Two fins keep a towed river boat pointing into the current. Each turns on one 1/4-20 screw, clamped between washers 18.6 mm across, and friction alone holds its angle. It folds forward along the float for carrying, hangs down at work, and is knocked aft by gravel.

From the pivot: the ground is 82 mm below when the boat stands on its keel, and the fin must then lie folded clear of it. Lowered, it should reach at least 170 mm below that keel level. The side of the float passes 1.5 mm from the fin's outer face, so nothing may stick out there.

Allow for 13 N m of side bending at the pivot, in a flood of 4 m/s. Sun, silt and knocks are normal. 600 a year, no moulds for this one.

Without a mould, the fin is a flat blade routed from sheet. Black acetal stands sun and knocks, and is much stronger than polyethylene.

The weak place is beside the pivot hole. The root is 40 mm wide, less a 6.6 mm hole, so 8 mm sheet has a section modulus of 33.4 × 8² / 6 = 356 mm³, or about 335 with its edges rounded. At 13 N m that is 39 MPa, which acetal bears. A 5 mm blade would see over 90 MPa and break. The root also covers the whole of both washers, so the friction face is complete.

The blade widens toward a round tip about 280 mm from the pivot, nearly 200 mm below keel level when lowered. Folded forward, its lower edge is at most 55 mm below the pivot, clear of the ground. Both faces are flat, to pass the float. The edges are rounded by 3 mm from each side, which cuts drag and sheds weed.

The model, in CadQuery:

```python
"""Fin."""

import math

import cadquery as cq

EYE_HOLE = 6.6
FIN_T, FIN_ROOT_R, FIN_EDGE_R = 8, 20, 3
FIN_EDGE, FIN_SLOPES = [(140, 23), (256, 10), (256, -51), (175, -48), (80, -29)], (3, 6.3)  # ends of its arcs; the slopes at which its two edges leave the root


def root_point(angle):
    a = math.radians(angle)
    return FIN_ROOT_R * math.cos(a), FIN_ROOT_R * math.sin(a)


def fin_outline():
    start, end = 270 - FIN_SLOPES[1], 90 + FIN_SLOPES[0]
    outline = (
        cq.Workplane("XY")
        .moveTo(*root_point(start))
        .threePointArc(root_point((start + end) / 2), root_point(end))
    )
    for point in FIN_EDGE:
        outline = outline.tangentArcPoint(point, relative=False)
    return outline.close()


fin = fin_outline().extrude(FIN_T)
fin = fin.faces("|Z").edges().fillet(FIN_EDGE_R)
fin = fin.faces(">Z").workplane(origin=(0, 0, 0)).hole(EYE_HOLE)

result = fin
```
